This is the aerial on a toy rover's deck. It also fastens the tube in which it stands. Heights are in mm from the ledge it rests on.

1. The ledge is a ring with a 5.4 hole, in a recess 6.6 across and 2.3 deep.
2. The tube below is at least 6.5 across inside and ends at -13.0.
3. Under it the deck has a rectangular hole, 4.0 x 2.6, from -13.0 to -14.2. Below that, 4 is free.
4. Pushed in from above with no more than 30 N, the aerial holds itself and the tube.
5. Its top stands about 15 above the ledge, and its tip must not be sharp.
6. Bright colour, outdoor sun; 100,000 a year.

A snap through the deck fastens both pieces without a screw. I mould the aerial in coloured ABS, parted along its length, with the gate on the collar where the tube hides it. Plain ABS fades and turns brittle in outdoor sun, so the grade must be UV-stabilised and its pigment lightfast.

The 6.2 mm collar rests on the ledge. Below it hangs a stem, 3.8 x 2.4 mm, which ends in two legs 1.2 mm thick. Barbs catch at -14.35, 0.15 mm below the deck's hole, with 0.35 mm of overlap on each side.

The stem is solid down to -9.25, so only the last 5.1 mm above the barbs bends. Going in, each leg is strained by 1.5 x 1.2 x 0.35 / 5.1² = 2.4%, which ABS takes for a moment, and the push is about 10 N. Seated, the legs are relaxed.

Above the collar a cone tapers from 4.1 to 2.3 mm and ends in a 3.3 mm ball, which makes the tip blunt. The top is 14.6 mm above the ledge.

The part in CadQuery (millimetres):

```python
"""Aerial."""

import cadquery as cq

WALL = 1.2
FLOAT = 0.15
BARB = 0.35  # how far a barb catches
PRONG_W = 2.4
PRONG_T = 1.2
PRONG_L = 5.1
SLEEVE_WEB = 13
AERIAL_H, AERIAL_BALL, AERIAL_COLLAR, AERIAL_PRONG_X = 12.9, 3.3, 6.2, 1.9


def prongs(x, length):
    """A stem that hangs from 0 and ends in two springy legs, which catch length below it."""
    bottom = min(PRONG_L - length, 0)
    stem = cq.Workplane("XY", origin=(0, 0, bottom)).box(
        2 * (x - PRONG_T), PRONG_W, 0.5 - bottom, centered=(True, True, False)
    )
    leg = (
        cq.Workplane("XZ")
        .polyline([
            (x - PRONG_T, 0.5),
            (x, 0.5),
            (x, -length),
            (x + BARB + 0.1, -length),
            (x + BARB + 0.1, -length - 0.3),
            (x - 0.05, -length - 1.6),
            (x - PRONG_T, -length - 1.6),
        ])
        .close()
        .extrude(PRONG_W / 2, both=True)
    )
    return stem.union(leg).union(leg.mirror("YZ"))


def make_aerial():
    ball = cq.Workplane("XY", origin=(0, 0, AERIAL_H)).sphere(AERIAL_BALL / 2)
    return (
        cq.Workplane("XZ")
        .polyline([
            (0, 0),
            (AERIAL_COLLAR / 2, 0),
            (AERIAL_COLLAR / 2, 1),
            (2.05, 1),
            (1.15, AERIAL_H - 1),
            (0, AERIAL_H - 1),
        ])
        .close()
        .revolve(360, (0, 0, 0), (0, 1, 0))
        .union(ball)
        .union(prongs(AERIAL_PRONG_X, SLEEVE_WEB + WALL + FLOAT))
    )


result = make_aerial()
```
